We need a gear for the motor that swings a robot's turret, 500 a year, running in grease at up to 4,100 rpm and 17 N m. The motor's shaft is 22 mm across and 46 mm long from its shoulder, with a 6 mm key and an M6 thread in its end. The mating wheel has 96 teeth of module 2 at 20 degrees, lies 130 mm from the shaft's axis, and its teeth stand 45 to 59 mm from the shoulder; the well round the gear narrows to 78 mm across, and its floor is 67 mm from the shoulder.

A centre distance of 130 mm at module 2 needs 130 teeth in all, so this gear has 34 and a tip diameter of 72 mm. That leaves 3 mm to the narrowest part of the well.

The wheel lies mostly past the shaft's end. A 38 mm hub therefore sits on 44 of the 46 mm of shaft and carries the teeth out beyond it. They are 16 mm wide, from 44 to 60 mm, and cover the wheel by 1 mm on each side, so a small axial error costs no contact.

Tooth force is 17 / 0.034 = 500 N, only 18 N/mm² over width and module. Wear matters more than strength, so the gear is hobbed from 16MnCr5 and case-hardened. The bore is ground afterwards to remove the distortion. Its keyway is broached right through and leaves 5.2 mm of hub.

CAD program (CadQuery, mm):

```python
"""Axis 1 pinion."""

import math
import cadquery as cq


def polar(radius, angle):
    return radius * math.cos(math.radians(angle)), radius * math.sin(math.radians(angle))


def gear_sketch(module, teeth, backlash=0.05):
    """Involute teeth of 20 degrees, with a tooth on +X."""
    pitch, pressure = module * teeth / 2, math.radians(20)
    base, tip, root = pitch * math.cos(pressure), pitch + module, pitch - 1.25 * module

    def involute(angle):
        return math.tan(angle) - angle

    def half(r):
        thickness = (math.pi * module / 2 - backlash) / (2 * pitch)
        return math.degrees(thickness + involute(pressure) - involute(math.acos(min(base / r, 1))))

    flank = [max(base, pitch - 0.95 * module), pitch, tip]
    foot = half(flank[0]) + math.degrees(0.2 * module / root)
    sketch = cq.Workplane("XY").moveTo(*polar(root, -foot))
    for k in range(teeth):
        at, following = k * 360 / teeth, (k + 1) * 360 / teeth
        rising = [polar(r, at - half(r)) for r in flank]
        falling = [polar(r, at + half(r)) for r in flank[::-1]]
        sketch = (
            sketch.lineTo(*rising[0])
            .threePointArc(rising[1], rising[2])
            .lineTo(*falling[0])
            .threePointArc(falling[1], falling[2])
            .lineTo(*polar(root, at + foot))
            .lineTo(*polar(root, following - foot))
        )
    return sketch.close()


MOTOR_130_SHAFT, MOTOR_130_SHOULDER = 22, 12
CENTRE_MODULE = 2
PINION_1_TEETH = 34
KEY_WIDTH, KEY_DEPTH = 6, 2.8  # DIN 6885: width, depth in the hub
CENTRE_TEETH_Z = (284, 298)
MOTOR_1_FACE = 355


def tip_d(module, teeth):
    return module * (teeth + 2)


PINION_1_LENGTH, PINION_1_WIDTH = MOTOR_1_FACE - MOTOR_130_SHOULDER - CENTRE_TEETH_Z[0] + 1, 16

bore_r, hub_r, tip_r = MOTOR_130_SHAFT / 2, 38 / 2, tip_d(CENTRE_MODULE, PINION_1_TEETH) / 2
shoulder_z = PINION_1_LENGTH - PINION_1_WIDTH
profile = [
    (bore_r + 0.5, 0),
    (hub_r - 1, 0),
    (hub_r, 1),
    (hub_r, shoulder_z),
    (tip_r - 0.5, shoulder_z),
    (tip_r, shoulder_z + 0.5),
    (tip_r, PINION_1_LENGTH - 0.5),
    (tip_r - 0.5, PINION_1_LENGTH),
    (bore_r + 0.5, PINION_1_LENGTH),
    (bore_r, PINION_1_LENGTH - 0.5),
    (bore_r, 0.5),
]

blank = cq.Workplane("XZ").polyline(profile).close().revolve(360, (0, 0), (0, 1))
gear = gear_sketch(CENTRE_MODULE, PINION_1_TEETH).extrude(PINION_1_LENGTH)
keyway = cq.Workplane("XY").box(
    bore_r + KEY_DEPTH, KEY_WIDTH, PINION_1_LENGTH, centered=(False, True, False)
)

result = blank.intersect(gear).cut(keyway)
```
